Please design the long fixed cover that keeps glue and dust off a linear guide. A U-shaped carriage straddles it and carries a table above.

Measure down from the table's underside and out from the centre line. The carriage's plate passes 13 mm down; its legs have their inner faces at ±55 mm. The cover is held only at its ends, between two plates 596.96 mm apart. These plates are 106 mm wide, their upper edges lie 3 mm down, and each has two M3 screws at ±49.5 mm, 8 mm down. Nothing may touch the moving parts at any point of the travel.

It bears its own weight and a light touch. The workshop is dry, but glue gets wiped off with solvent. Yearly need: 300.

With support only at the ends, the cover has to be stiff over 597 mm inside a 13 mm gap. A 6063-T6 extrusion puts metal where it helps: a 2.5 mm web with a solid bead, 7 x 8.5 mm, along each edge. The beads also take the M3 end threads, 8 mm deep, with 2 mm of metal at each side.

The section's second moment is about 1,540 mm⁴, and the cover weighs some 0.57 kg, so it sags 0.15 mm under its own weight.

At 106 mm wide it is flush with the end plates and clears the carriage's legs by 2 mm. Its top is 3 mm under the table; its beads pass 1.5 mm above the carriage's plate. That last gap closes under about 32 N in the middle, so nobody should lean on it. It is sawn, tapped and anodised, which stands wiping.

CAD program (CadQuery, mm):

```python
"""Y cover. Origin: the middle of its upper front edge, 3 mm below the table's underside.

Y_TOP and the screws' 152 are heights in the machine, where the table's underside lies at 160.
"""

import cadquery as cq

SIDES = (-1, 1)
PITCH = {3: 0.5, 4: 0.7, 5: 0.8, 6: 1.0}
PANEL_T = 1.52
BASE_L = 600
COVER_T = 2.5
Y_W = 106
Y_TOP = 157
Y_L = BASE_L - 2 * PANEL_T
Y_BEAD = (7, 8.5)  # the cover's edges
Y_COVER_SCREWS = [(s * 49.5, 152) for s in SIDES]


def tapped(points, m, depth):
    """Blind tapped holes from the front face, with their deeper core holes."""
    return (
        cq.Workplane("XZ")
        .pushPoints(points)
        .circle(m / 2)
        .extrude(-depth)
        .pushPoints(points)
        .circle((m - PITCH[m]) / 2)
        .extrude(-(depth + 3 * PITCH[m]))
    )


channel = (
    cq.Workplane("XZ")
    .center(0, -(2 * Y_BEAD[1] + COVER_T) / 2)
    .rect(Y_W - 2 * Y_BEAD[0], 2 * Y_BEAD[1] - COVER_T)
    .extrude(-Y_L)
    .edges("|Y")
    .fillet(3)
)

screws = tapped([(x, z - Y_TOP) for x, z in Y_COVER_SCREWS], 3, 8)

cover = (
    cq.Workplane("XZ")
    .center(0, -Y_BEAD[1] / 2)
    .rect(Y_W, Y_BEAD[1])
    .extrude(-Y_L)
    .edges("|Y")
    .fillet(1)
    .cut(channel)
    .cut(screws)
    .cut(screws.mirror("XZ", (0, Y_L / 2, 0)))
)

result = cover
```
